This is the stiff inside of a single-blade air vane. It passes the blade's torque to a steel shaft and carries a soft sealing skin.

Datum: shaft axis and the middle of the chamber. Between -22 and +22 the shaft is 15 mm across with six round flutes down to 12.2, and has a groove 3 wide and 12.4 across at the middle. Beyond ±22 it drops to a 12 mm collar. The chamber has a 45 mm bore, floors at ±22.5 and 3 mm corner radii. The skin's outside is 23 mm across on the hub and 9 to 9.6 mm thick over the blade; its lips wipe the bore and both floors. The skin must stay on under wiping and end impacts.

Air at up to 8 bar pushes on either side of the blade, 396 N at radius 17, reversing up to six times a second, at 0 to 60 °C. 20,000 a year.

Reversing bending at the blade's root decides this piece. I mould it in PA6-GF30 straight on the shaft, so the plastic fills flutes and groove without play and needs no fastener.

The hub is 20 mm across and 44 long. That leaves 2.5 mm of plastic over the shaft's teeth and 1.5 mm for the skin. The blade is 4.5 thick and ends 2.8 mm short of bore and floors, which leaves room for flexible lips.

The root has 1.5 mm fillets. Where they end, 8 bar bends the blade with 0.8 x 45 x 11 x 6.1 = 2,400 N mm. On a section 39.4 long and 4.5 thick that is 18 MPa, against a fatigue strength of 25 to 35.

Four 3 mm holes through the blade at radius 16 let the skin join from side to side, so it doesn't hang on its bond alone. The bending there is much lower than at the root.

The model, in CadQuery:

```python
"""Vane core."""

from math import cos, radians, sin
import cadquery as cq

top_angle = 90
bore_d = 45
floor_z = 22.5
corner_r = 3
bearing_z = 24
spline_teeth, spline_d, spline_root, flute_d = 6, 15, 12.2, 6
lock_groove_w, lock_groove_d = 3, 12.4
core_d = 20
core_blade_t = 4.5
core_inset = 2.8
lock_hole_d, lock_hole_r, lock_holes, lock_hole_pitch = 3, 16, 4, 9
heel_gap = 0.5
bore_r = bore_d / 2
core_z = floor_z - heel_gap
flute_angles = [top_angle + 360 / spline_teeth * k for k in (-1, 0, 1)]


def polar(r, angle):
    return r * cos(radians(angle)), r * sin(radians(angle))


def make_spline():
    """The splined length of the shaft inside the core, with its lock groove."""
    groove = (
        cq.Workplane("XY")
        .circle(spline_d)
        .circle(lock_groove_d / 2)
        .extrude(lock_groove_w / 2, both=True)
    )
    centres = [polar((spline_root + flute_d) / 2, angle) for angle in flute_angles]
    flutes = (
        cq.Workplane("XY")
        .pushPoints([(x, y + spline_d / 2) for x, y in centres])
        .slot2D(spline_d + flute_d, flute_d, 90)
        .extrude(bearing_z, both=True)
    )
    return (
        cq.Workplane("XY")
        .circle(spline_d / 2)
        .extrude(core_z, both=True)
        .cut(groove)
        .cut(flutes)
        .cut(flutes.mirror("XZ"))
    )


BLADE = cq.Plane(origin=(0, 0, 0), xDir=(0, -1, 0), normal=(-1, 0, 0))  # the blade's middle plane: x outward, y along the shaft


def vane_core_body():
    """Hub and blade of the hard core, with the holes that lock the seal to it."""
    blade_r = bore_r - core_inset
    lock = (
        cq.Workplane(BLADE)
        .center(lock_hole_r, 0)
        .rarray(1, lock_hole_pitch, 1, lock_holes)
        .circle(lock_hole_d / 2)
        .extrude(core_blade_t, both=True)
    )
    blade = (
        cq.Workplane(BLADE)
        .center(blade_r / 2, 0)
        .rect(blade_r, 2 * (floor_z - core_inset))
        .extrude(core_blade_t / 2, both=True)
        .edges("|X and <Y")
        .fillet(max(corner_r - core_inset, 1))
        .cut(lock)
    )
    return (
        cq.Workplane("XY")
        .circle(core_d / 2)
        .extrude(core_z, both=True)
        .union(blade)
        .edges("|Z")
        .edges(cq.selectors.BoxSelector(
            (-core_blade_t, -core_d / 2 - 1, -1), (core_blade_t, -core_d / 2 + 1, 1)
        ))
        .fillet(1.5)
    )


result = vane_core_body().cut(make_spline())
```
